In a vacuum interrupter the arc throws metal vapour outward. We need a screen that catches it before it coats the two ceramic tubes, bore 76, which stand end to end. Each tube must keep a clean band at least 15 long.

Heights count from the lower face of the copper flange between the tubes. This flange is 1 thick with a bore of 70.06, and carries the screen by a braze. The contacts are 54 across and 8 thick, on stems of 28. Four slots, 3 wide, go right through each: they run in from the rim, 15.5 off the axis, and end 6 past the point nearest to it. The fixed one has its face at +9. The moving one, when open, has its face at -1. The fixed contact is put in from above on its stem, after the screen; a hood of 57 on that stem begins at +56. The tubes reach from -65 to +66.

The screen floats electrically, close to 12 kV parts, so sharp edges are out. It is brazed in vacuum and has to stay clean for life. 9,000 a year.

304L is non-magnetic, gives off little gas and takes the braze. At 9,000 a year a drawn cup of 1 mm sheet is the natural shape: blanked, drawn, pierced, then tumbled to round its rims.

It is 70 outside, which leaves a braze gap of 0.03 in the flange and 3 to the ceramic. The contacts stand 7 clear inside it.

It is 62 long and reaches from -18 to +44. The upper end turns inward, with an inside radius of 4, to a hole of 58. The fixed contact of 54 still passes with 2 all round. Past that contact's rim, vapour from the gap finds no straight way to the upper tube. Through its slots some can slant out by the hole. The flattest way goes in at a slot's mouth on the rim, along the slot, close by the stem and out on the far side. It rises 35 over 48 across, then 7 more over the last 10, and meets the ceramic at about +51. So the upper tube keeps some 50 clean.

The lower end stays open. The flattest way out runs likewise through a slot in the moving contact: in at its mouth on the rim, close by the stem and under the screen's edge on the far side. It is through the contact's 8 after 25 across, and the slot is some 28 long. In all it falls 17 over 54 across, then 1.4 more over the last 4, and meets the ceramic at about -19. So the lower tube keeps some 19 clean below the flange, where 15 are asked. Further down it may be coated.

The part in build123d (millimetres):

```python
"""Vapour shield. Its middle lies on z = 0, which is +13 in the brief's heights; the turned-in end is up."""

from math import acos, sin, tan
from build123d import *

Z = Vector(0, 0, 1)
SIDES = (-1, 1)
SCREEN_D = 70
SCREEN_L = 62
SCREEN_T = 1
SCREEN_HOLE = 58
SCREEN_BEND = 4


def outline(*corners):
    """A closed outline through corners (u, v), or (u, v, radius) where one is rounded."""
    points, runs = [Vector(*c[:2]) for c in corners], []
    for k, c in enumerate(corners):
        p = points[k]
        if len(c) < 3:
            runs.append((p,))
            continue
        back, on = (points[k - 1] - p).normalized(), (points[(k + 1) % len(points)] - p).normalized()
        half = acos(back.dot(on)) / 2
        leg, rise = c[2] / tan(half), c[2] / sin(half) - c[2]
        runs.append((p + back * leg, p + (back + on).normalized() * rise, p + on * leg))
    if sum(a.cross(b).Z for a, b in zip(points, points[1:] + points[:1])) < 0:
        runs = [run[::-1] for run in runs[::-1]]
    with BuildSketch() as sketch:
        with BuildLine():
            for run, following in zip(runs, runs[1:] + runs[:1]):
                if len(run) == 3:
                    ThreePointArc(*run)
                if (following[0] - run[-1]).length > 1e-6:
                    Line(run[-1], following[0])
        make_face()
    return sketch.sketch


def folded(t, *path, radius=None):
    """The section of sheet t thick whose middle runs along path; the inside radius is t unless given."""
    points, middle = [Vector(*p) for p in path], (radius or t) + t / 2
    normals = [Z.cross(b - a).normalized() for a, b in zip(points, points[1:])]
    faces = []
    for s in SIDES:
        face = [tuple(points[0] + normals[0] * (s * t / 2))[:2]]
        for p, a, b in zip(points[1:], normals, normals[1:]):
            mitre = p + (a + b) * (s * t / 2 / (1 + a.dot(b)))
            face.append((mitre.X, mitre.Y, middle - t / 2 if s * a.cross(b).Z > 0 else middle + t / 2))
        faces.append([*face, tuple(points[-1] + normals[-1] * (s * t / 2))[:2]])
    return outline(*faces[0], *faces[1][::-1])


r, half = (SCREEN_D - SCREEN_T) / 2, SCREEN_L / 2
with BuildPart() as shield:
    revolve(Plane.XZ * folded(SCREEN_T, (r, -half), (r, half - SCREEN_T / 2), (SCREEN_HOLE / 2, half - SCREEN_T / 2), radius=SCREEN_BEND), Axis.Z)

result = shield.part
```
